- What it does: grips a cable's jacket inside a gland, so that pull (150 N) and twist do not reach the crimp.
- Datum: end face of the plug body's thread, plus toward the cable.
- Plug body: a ring groove from 12.8 to 15.2 across, 2.5 deep, with six keys on its floor, each 1.2 wide and 1.5 high.
- Gland nut, turning as it closes: bore 17.2 at +1.5, 16.6 at +17.5, then a cone to 15.5 at +20.3, and 15.4 at +23, where a 45° step inward, to 14.9, ends the room.
- Jacket: 11 to 12.5 across. A crimp barrel 10.6 across reaches +16.5.
- The cable is threaded through before the nut is closed, on site.
- V-0, -40 to 125 °C; 100,000 a year.

One nut has to close the grip, so the sleeve is a ring of claws that the nut's cone pushes inward. Claws must bend, hence unfilled PA6 V0, moulded without slides.

The claws reach past +23, where a chamfer round their tips bears on the nut's step, which takes the pull. Six notches, 1.5 wide, in its nose fit over the keys and take the twist while the nut turns.

The first 6 mm is a closed ring; beyond it, 1 mm slots part eight claws. The bore is 13.2 and clears cable and barrel. At the tips, teeth stand in to 10.1. Their square faces look toward the plug, against the pull, and their ramps toward the cable's exit.

In the closed nut the claws have 0.15 of play, so the teeth stop at 10.4. They sink 0.3 into an 11 mm jacket and about 1 into a 12.5 mm one; the insulation left there has to be tested.

The chamfer also leads the claws into the nut on the thickest cable. A 12.5 mm jacket holds the teeth 1.2 a side further out, so the tips stand at least 17.5 across, about 18 with their tilt, and square ends would catch on the edge of the nut's 17.2 bore. The chamfer is 0.7 mm at 45°. Its front edge is 13.7 across at rest and moves out about 1.65 a side on that cable, to 17.0, and so enters the bore. It starts at +23, to meet the step, and the claws end at +23.7, inside the 14.9 and short of the cable seal, which starts at +26.

The bore meets the tips 22 mm before the nut is closed, and the plug body's thread is only 7.7 long, so the nut is pushed over the claws by hand. The force this takes on a 12.5 mm jacket has to be tested.

CAD program (build123d, mm):

```python
"""Inner sleeve."""

from math import radians, tan
from build123d import *

draft, deep_draft = 1, 0.6                                      # degrees; the smaller on long cores that guide
lean, deep_lean = tan(radians(draft)), tan(radians(deep_draft))
gland_l = 11
spigot_groove_depth = 2.5
keys, key_w, key_h = 6, 1.2, 1.5                                # on that groove's floor, against the cable's twist
claw_seat_d = 15.4
claw_end = 34
sleeve_d, sleeve_bore, sleeve_nose_d, sleeve_nose_l = 16.8, 13.2, 15, 2.2
claws, claw_root, claw_slot, claw_play = 8, 6, 1, 0.15          # a cable spreads them past their play, and the nut shuts them again
tooth_d, tooth_land, tooth_l = 10.1, 0.4, 2.6                   # the teeth sink 0.3 into the thinnest jacket
tip_lead = 0.7                                                  # chamfer that leads spread claws into the nut, and bears on its step
sleeve_l = claw_end - gland_l


def turned(*outline):
    """A round body about Z from its (radius, z) outline; a third number rounds that corner."""
    with BuildPart() as body:
        with BuildSketch(Plane.XZ) as section:
            Polygon(*[p[:2] for p in outline], align=None)
            for r, z, radius in (p for p in outline if len(p) == 3):
                fillet(section.vertices().sort_by_distance((r, z, 0))[0], radius)
        revolve(axis=Axis.Z)
    return body.part


tooth, claw = sleeve_l - tooth_l, claw_seat_d / 2 - claw_play
with BuildPart() as sleeve:
    add(turned((sleeve_bore / 2, -sleeve_nose_l), (sleeve_nose_d / 2 - 0.2, -sleeve_nose_l), (sleeve_nose_d / 2, 0), (sleeve_d / 2, 0),
               (sleeve_d / 2 - claw_root * lean, claw_root), (claw + tooth_l * lean, tooth - 0.2), (claw, sleeve_l),
               (claw - tip_lead, sleeve_l + tip_lead), (sleeve_bore / 2, sleeve_l + tip_lead),
               (tooth_d / 2, tooth + tooth_land), (tooth_d / 2, tooth), (sleeve_bore / 2 - tooth * deep_lean, tooth, 0.3)))
    # notches for the plug body's keys
    with BuildSketch(Plane.XY.offset(key_h - spigot_groove_depth + 0.2)):
        with PolarLocations(sleeve_nose_d / 2, keys):
            Rectangle(3, key_w + 0.3)
    extrude(amount=-sleeve_nose_l, mode=Mode.SUBTRACT)
    # slots part the claws
    with BuildSketch(Plane.XY.offset(claw_root)):
        with PolarLocations(sleeve_bore / 2, claws):
            Rectangle(sleeve_d - tooth_d - 2, claw_slot)
    extrude(amount=sleeve_l, taper=-deep_draft, mode=Mode.SUBTRACT)

result = sleeve.part
```
